We need 2,000 a year of the arm that carries a robot's drive wheel and rear castor on one pivot. Datum: the floor under the wheel's axle, y rearward, z up, x from the arm's mid-plane.
- Motor axle: 17 mm, at y 0, z 85, with flats 14 apart above and below. A 12 mm steel cap presses on the upper flat, with M8 screws at y ±18.
- Pivot: y 205, z 120, two bushes 18 outside, 12 long, flanges 1 thick, between shoulders 30.4 apart.
- Castor pad: top at z 101, 64 long about y 270, M5 screws at y 247 and 293.
- Spring, 25 mm, with an M6 buffer inside: foot at y -50, z 91.5.
- Below: a floor at z 49 as far as y 135, with a 10 mm stop buffer at y 75; behind it a plate at z 99, with a window from y 234 to 306 in which the castor pad moves.
- Sideways room: 19 mm inward, 17 outward.

It swings 3.5 degrees each way. The wheel pushes up with 325 N, the castor with about 650 N; the motor gives 15 N m.

Axle and pivot must stay parallel, so one solid piece holds both. I take 30 mm 6061-T6 plate: plasma cuts the blank, and one milling set-up on a fixture makes outline, axle seat and pivot bore. Two 6.6 mm holes hold it there.

The seat is a 17.06 mm slot, open upward. Its rim stops at z 91.5, 0.5 below the axle's flat, so the cap clamps the axle and not the arm.

The hub is faced to 28. With two 1 mm flanges that leaves 0.4 of float between the shoulders, whatever the plate's own thickness.

In bending by the wheel, the worst section is at the pivot, 31 high with an 18 mm bore. It sees 325 × 0.205 + 15 = 82 N m, about 24 MPa, which is low for this alloy.

The underside follows the floor as it lies when the wheel hangs: 2.5 mm stays free under the nose, and the belly meets the 10 mm buffer. Behind that it rises to z 105, over the plate.

The part in CadQuery (millimetres):

```python
"""Rocker."""

from math import cos, hypot, radians, tan
import cadquery as cq

PAD_Z, FLOOR_Z = 96, 49  # underside of the castor pads, top of the well's floor
BOLT_ROWS = (-270, -205, 205, 270)  # y of the bolt rows in the frame above; the pivot lies under the third
CLEAR = {2: 2.4, 3: 3.4, 4: 4.5, 5: 5.5, 6: 6.6, 8: 9}  # ISO 273, medium
WHEEL_D = 170
AXLE_Z = WHEEL_D / 2
AXLE_D = 17
AXLE_FLATS = 14
REAR_CASTOR_Y = 270
CASTOR_HOLES = 46
CASTOR_PAD = (76, 64)
CASTOR_PAD_T = 5
BUFFER_H = 10
ROCKER_W = 30
ROCKER_R = 8
SWING = 3.5
ROCKER_NOSE, ROCKER_RISE, ROCKER_BELLY, ROCKER_KNEE, BELLY_GAP = -65, (40, 105), (35, 55), (95, 122), 2.5
ROCKER_TOP, ROCKER_ARM, ROCKER_FOOT = 136, 105, PAD_Z + CASTOR_PAD_T
HUB_W, HUB_L = 28, 32  # the rocker's hub is faced on both sides, so the plate's thickness doesn't set the end float
FIXTURE_HOLES = ((50, 82), (REAR_CASTOR_Y, 118))
PIVOT_Y = BOLT_ROWS[2]
PIVOT_Z = 120
BUSH_D = 18
SPRING_Y = -50
CLAMP_SCREWS = 36
CLAMP_TAP = 20
CLAMP_GAP = 0.5
LEAD_IN, AXLE_PLAY = 0.5, 0.06
CAP_Z = AXLE_Z + AXLE_FLATS / 2
SEAT_Z = CAP_Z - CLAMP_GAP
PORT_D = 6.8
SIDES = (1, -1)

SIDE_VIEW = cq.Workplane("YZ", origin=(-ROCKER_W / 2, 0, 0))
SEAT = cq.Workplane("XY", origin=(0, 0, SEAT_Z))
TOP = cq.Workplane("XY", origin=(0, REAR_CASTOR_Y, ROCKER_TOP))


def sole(y, over):
    """A point of the rocker's underside that stays so far over the well's floor when the wheel hangs."""
    return y, PIVOT_Z + (FLOOR_Z + over - PIVOT_Z) / cos(radians(SWING)) + (PIVOT_Y - y) * tan(radians(SWING))


def rocker_plate():
    """The plate with its rounded corners, without the axle's seat."""
    toe, heel = REAR_CASTOR_Y - CASTOR_PAD[1] / 2, REAR_CASTOR_Y + CASTOR_PAD[1] / 2
    under = [sole(ROCKER_BELLY[0], BELLY_GAP), sole(ROCKER_BELLY[1], BUFFER_H), sole(ROCKER_KNEE[0], BUFFER_H), (ROCKER_KNEE[1], ROCKER_ARM), (toe - ROCKER_R, ROCKER_ARM)]
    over = [(ROCKER_RISE[1], ROCKER_TOP), (ROCKER_RISE[0], SEAT_Z)]
    nose, foot = [(ROCKER_NOSE, SEAT_Z), sole(ROCKER_NOSE, BELLY_GAP)], [(toe, ROCKER_FOOT), (heel, ROCKER_FOOT), (heel, ROCKER_TOP)]
    plate = SIDE_VIEW.polyline(nose + under + foot + over).close().extrude(ROCKER_W)
    for corners, radius in ((under + over, ROCKER_R), (nose + foot, ROCKER_R / 4)):
        plate = (
            plate.edges("|X")
            .filter(lambda edge: any(hypot(edge.Center().y - y, edge.Center().z - z) < 0.01 for y, z in corners))
            .fillet(radius)
        )
    return plate


rocker = (
    rocker_plate()
    .cut(
        SIDE_VIEW.pushPoints([(0, SEAT_Z)])
        .slot2D(2 * (SEAT_Z - AXLE_Z) + AXLE_D + AXLE_PLAY, AXLE_D + AXLE_PLAY, 90)
        .extrude(ROCKER_W)
    )
    .cut(SIDE_VIEW.pushPoints([(PIVOT_Y, PIVOT_Z)]).circle(BUSH_D / 2).extrude(ROCKER_W))  # H7
    .cut(SIDE_VIEW.pushPoints(FIXTURE_HOLES).circle(CLEAR[6] / 2).extrude(ROCKER_W))
    .cut(
        cq.Workplane("XY")
        .pushPoints([(side * ROCKER_W / 2, PIVOT_Y, PIVOT_Z) for side in SIDES])
        .box(ROCKER_W - HUB_W, HUB_L, 2 * HUB_L)
    )
)
rocker = (
    rocker.edges("%CIRCLE")
    .filter(lambda edge: abs(edge.radius() - BUSH_D / 2) < 0.01)
    .chamfer(2 * LEAD_IN)
)
rocker = (
    rocker.copyWorkplane(SEAT)
    .pushPoints([(0, side * CLAMP_SCREWS / 2) for side in SIDES])
    .cboreHole(PORT_D, 8, CLAMP_TAP)  # M8
)
rocker = (
    rocker.copyWorkplane(SEAT)
    .pushPoints([(0, SPRING_Y)])
    .hole(6)  # M6 for the buffer, which also centres the spring
)
rocker = (
    rocker.copyWorkplane(TOP)
    .pushPoints([(0, side * CASTOR_HOLES / 2) for side in SIDES])
    .hole(CLEAR[5])
)

result = rocker
```
